- Upper member inside a welded folding beam, between its front and back plates. It also holds the screws that lock 13 setting cams.
- Datum: the front plate's rear face, and the line of the cam screws.
- Cam screws: M8, one in the middle and the rest 250 mm apart, reaching 15 mm behind the datum face.
- Back plate: its front face is 40 mm behind the datum; its top edge is 7 mm below the screw line.
- The front plate carries on upward. Recesses 19 mm wide in its rear face, centred 25.5 mm above the screw line, must stay free of weld. Round each cam screw it has a 25 mm bore right through, in which the cam turns.
- The beam's ends are 3150 mm apart.
- Load: about 150 kN spread along the beam; the screws only lock.
- 60 a year.

Plates 40 mm apart and threads needing about 20 mm of depth both point to a solid bar. I take S355 square bar, 40 x 40 mm, sawn to 3150 mm. It stiffens the beam close to the loaded edge and needs no separate thread bosses.

Its top lies 15 mm above the screw line, only 1 mm below the recesses in the front plate. An ordinary fillet there would run into them. The upper front edge therefore has an 8 mm bevel, and the seam lies in it, flush with the top.

At the rear the bar stands 22 mm above the back plate's edge, which leaves room for a normal fillet.

Thirteen M8 threads, 18 mm deep, are cut after welding and stress relief, so they line up with the cams' bores in the front plate. Those bores too are cut only then: they reach 12.5 mm above the screw line and the seam begins 7 mm above it, so weld would run into finished bores. They take about 4% of the seam's face on the front plate, which it can spare.

The model, in build123d:

```python
"""Folding beam top. It takes the cams' screws. Its seam with the front plate lies in a bevel, flush with the top, under the recesses in that plate.

x runs from the beam's middle. The datum face lies at y = 20 (CORE_FRONT), the line of the cam screws at z = 822 (CAM_Z).
"""

from build123d import *

RIGHT = (1, 0, 0)
REAR = (0, 1, 0)
CUT = Mode.SUBTRACT
STANDING = (Align.CENTER, Align.CENTER, Align.MIN)
PITCH = {3: 0.5, 4: 0.7, 5: 0.8, 6: 1, 8: 1.25, 10: 1.5, 12: 1.75, 16: 2, 20: 2.5, 22: 1.5, 24: 2, 42: 2, 48: 2, 50: 1.5}
TOOL_SCREW_X = [250 * k for k in range(-6, 7)]
CROWN_FOOT = 840
CAM_D = 36
CAM_Z = CROWN_FOOT - CAM_D / 2
FOLD_FRONT, FOLD_HALF = -10, 1575
FOLD_PLATE_T = 30
FOLD_CORE = 40
CORE_FRONT = FOLD_FRONT + FOLD_PLATE_T
CORE_REAR = CORE_FRONT + FOLD_CORE
GUIDE_TOP = 837


def facing(at, way, across=None):
    """The place whose z points along way, and whose x points across."""
    way, across = Vector(way).normalized(), Vector(across or (REAR if abs(way[0]) == 1 else RIGHT))
    return Location(Plane(at, across - way * across.dot(way), way))


def pegs(points, way, d, length, mode=Mode.ADD):
    with Locations(*[facing(p, way) for p in points]):
        Cylinder(d / 2, length, align=STANDING, mode=mode)


def holes(points, way, d, depth):
    pegs(points, way, d, depth, CUT)


def tapped(points, way, d, depth):
    """Blind threads, the core hole two pitches deeper."""
    holes(points, way, d, depth)
    holes(points, way, round(d - PITCH[d], 1), depth + 2 * PITCH[d])


def outline(corners):
    """A closed outline through (u, v) or (u, v, corner radius)."""
    points = [c[:2] for c in corners]
    if sum(a[0] * b[1] - a[1] * b[0] for a, b in zip(points, points[1:] + points[:1])) < 0:
        points.reverse()
    with BuildSketch() as sketch:
        Polygon(*points, align=None)
        for corner in corners:
            if len(corner) == 3:
                fillet(sketch.vertices().sort_by_distance((*corner[:2], 0))[0], corner[2])
    return sketch.sketch


def along_x(section, x0, x1, mode=Mode.ADD):
    """A section in (y, z)."""
    extrude(Plane.YZ.offset(x0) * section, x1 - x0, dir=RIGHT, mode=mode)


TOP_BEVEL = [(CORE_FRONT + 8, GUIDE_TOP), (CORE_FRONT, GUIDE_TOP - 8)]

foot = GUIDE_TOP - FOLD_CORE
with BuildPart() as part:
    along_x(outline([(CORE_FRONT, foot), (CORE_REAR, foot), (CORE_REAR, GUIDE_TOP), *TOP_BEVEL]), -FOLD_HALF, FOLD_HALF)
    tapped([(x, CORE_FRONT, CAM_Z) for x in TOOL_SCREW_X], REAR, 8, 18)

result = part.part
```
